To bend a prosthetic thumb, the wearer presses a button and sets it to one of four angles, and this part holds it there. The thumb's tip turns on a 4 mm pin, the datum, and carries a sprung catch whose tooth is 1.11 mm wide at 7.8 mm radius, tapers by 5° a side and reaches in to 7.5 mm, where its corners are rounded with 0.3 mm. The tooth must drop in at -40°, 6°, 24° and 42° from the line of the thumb's root, plus being toward the pad. The root has a slot 4.3 mm wide and 12.6 mm high, which ends 31.5 mm behind the datum, with holes for 3 mm cross pins 14.5 and 24.5 mm behind it; round the datum 8.7 mm of radius is free. The pinch loads the tip with 32 N, 66 mm from the pin. Build rate: 300 a year.

The pinch turns the thumb with 32 × 66 = 2.1 N m, which is 270 N on a tooth at 7.8 mm radius. Two of the gaps between notches are only 18°, so the metal left between them is about 1.2 mm thick at its root. In a 4 mm plate the bending there is 270 × 0.7 / 0.99 = 190 MPa before the corners raise it. 6061, which yields near 276 MPa, leaves too little, so I mill the part from 7075-T6, with about 500 MPa.

It is a disc of 8.4 mm radius on a tang 12 mm wide, joined by hollows of 2.1 mm radius. The notches follow the tooth's 5° flanks, which are too steep to push the catch out under load, leave 0.02 mm of play at each, and end 0.25 mm below its tip. Their floors are rounded with 0.55 mm. The catch's spring sinks the tooth about 0.1 mm further, until its corners rest in these roundings; the pinch can lift it back only as far as a flank, which holds it.

The pin's bore is 4.05 mm, to turn freely. The two cross-pin holes are 0.02 mm under size and hold the tang without play.

The part in FreeCAD (millimetres):

```python
"""Thumb sector.

The origin is not the pin: the line of the thumb's root rises from the origin at 37 degrees from +x toward +z, and the
pin's axis, KNEE, crosses it 65.5 along, parallel to y. The plate's middle is at y = 0.
"""

import FreeCAD as App
import Part
from FreeCAD import Vector
from math import acos, atan2, cos, degrees, hypot, radians, sin, sqrt, tan

LEAD_IN = 0.3
PIN_D = 3
PIN_PLAY = 0.05
DOWEL_FIT = 0.02
THUMB_RISE = 37
THUMB_KNEE = 65.5
THUMB_NOTCHES = THUMB_STRAIGHT, _, TIP_PINCH, KEY_GRIP = -46, 0, 18, 36
THUMB_RANGE = (THUMB_STRAIGHT, KEY_GRIP)
KNUCKLE_R = 8.4
THUMB_PIN_D = 4
SECTOR_T = 4
TANG_W = 12
TANG_FROM = 37.5
TANG_PINS = (41, 51)
TOOTH_AT = -40
TOOTH_R = 7.8
TOOTH_TIP = 7.5
TOOTH_W = 1.15  # the notch's width at TOOTH_R; the tooth is 0.02 narrower at each flank
TOOTH_TAPER = 5


def polar(r, angle, centre=(0, 0)):
    return centre[0] + r * cos(radians(angle)), centre[1] + r * sin(radians(angle))


def on_base(along, across=0):
    """A point of the thumb's side view, along its base and across it toward the pad."""
    return polar(across, THUMB_RISE + 90, polar(along, THUMB_RISE))


def on_thumb(along, across=0, turn=0):
    """A point of the same view, from the knee along the thumb, or along a line turned from it toward the pad, and across that line."""
    way = THUMB_RISE + THUMB_BEND + turn
    return polar(across, way + 90, polar(along, way, KNEE))


def side(point, y=0):
    return Vector(point[0], y, point[1])


KNEE = on_base(THUMB_KNEE)
THUMB_BEND = -THUMB_RANGE[0]


def outline(corners, y=0):
    """A polygon of (x, z) or (x, z, corner radius), in the side view at this y."""
    points = [side(c, y) for c in corners]
    bends = []
    for corner, before, p, after in zip(corners, points[-1:] + points[:-1], points, points[1:] + points[:1]):
        r = corner[2] if len(corner) > 2 else 0
        u, v = (before - p).normalize(), (after - p).normalize()
        half = u.getAngle(v) / 2
        middle = p + (u + v).normalize() * (r / sin(half) - r)
        bends.append((r, p + u * (r / tan(half)), middle, p + v * (r / tan(half))))
    edges = []
    for (r, start, middle, end), following in zip(bends, bends[1:] + bends[:1]):
        if r:
            edges.append(Part.Arc(start, middle, end).toShape())
        edges.append(Part.LineSegment(end, following[1]).toShape())
    return Part.Face(Part.Wire(edges))


def belt(wheels, y=0):
    """What a belt encloses that runs anticlockwise round (x, z, radius); a negative radius is a hollow, 0 a corner."""
    runs = []
    for (x0, z0, r0), (x1, z1, r1) in zip(wheels, wheels[1:] + wheels[:1]):
        out = degrees(atan2(z1 - z0, x1 - x0) - acos((r0 - r1) / hypot(x1 - x0, z1 - z0)))
        runs.append((out, side(polar(r0, out, (x0, z0)), y), side(polar(r1, out, (x1, z1)), y)))
    edges = []
    for (x, z, r), (out, a, b), (next_out, c, _) in zip(wheels[1:] + wheels[:1], runs, runs[1:] + runs[:1]):
        edges.append(Part.LineSegment(a, b).toShape())
        if r:
            turn = (next_out - out) % 360
            if r < 0:
                turn -= 360
            middle = side(polar(r, out + turn / 2, (x, z)), y)
            edges.append(Part.Arc(b, middle, c).toShape())
    return Part.Face(Part.Wire(edges))


def seat(point, d, depth, y=0, lead=LEAD_IN):
    """A bore toward -y from this y, with its lead-in."""
    along_y = Vector(0, 1, 0)
    bore = Part.makeCylinder(d / 2, depth - lead, side(point, y - depth), along_y)
    return bore.fuse(Part.makeCone(d / 2, d / 2 + lead, lead, side(point, y - lead), along_y))


def tooth_flank(r, way, inset=0, turn=0):
    """A point inside a notch's flank, at this radius."""
    return on_thumb(r, way * (TOOTH_W / 2 + (r - TOOTH_R) * tan(radians(TOOTH_TAPER)) - inset / cos(radians(TOOTH_TAPER))), TOOTH_AT + turn)


def sector_notches(y=0):
    floor, mouth, corner = TOOTH_TIP - 0.25, KNUCKLE_R + 3, 0.55
    return [outline([(*tooth_flank(floor, -1, 0, turn), corner), tooth_flank(mouth, -1, 0, turn), tooth_flank(mouth, 1, 0, turn), (*tooth_flank(floor, 1, 0, turn), corner)], y)
            for turn in THUMB_NOTCHES]


def sector_sketch(y=0):
    """A disc on its tang, with a hollow on each side of the neck."""
    corner, hollow = 1.5, 2.1
    side_of, neck = TANG_W / 2 + hollow, THUMB_KNEE - sqrt((KNUCKLE_R + hollow + 0.02) ** 2 - (TANG_W / 2 + hollow) ** 2)
    end = [(*on_base(TANG_FROM + corner, way * (TANG_W / 2 - corner)), corner) for way in (1, -1)]
    return belt([*end, (*on_base(neck, -side_of), -hollow), (*KNEE, KNUCKLE_R), (*on_base(neck, side_of), -hollow)], y)


sector = sector_sketch(-SECTOR_T / 2).extrude(Vector(0, SECTOR_T, 0))
for notch in sector_notches(-SECTOR_T):
    sector = sector.cut(notch.extrude(Vector(0, 2 * SECTOR_T, 0)))
for point, d in ((KNEE, THUMB_PIN_D + PIN_PLAY), *[(on_base(along), PIN_D - DOWEL_FIT) for along in TANG_PINS]):
    sector = sector.cut(seat(point, d, SECTOR_T, SECTOR_T / 2))

result = sector
Part.show(result)
```
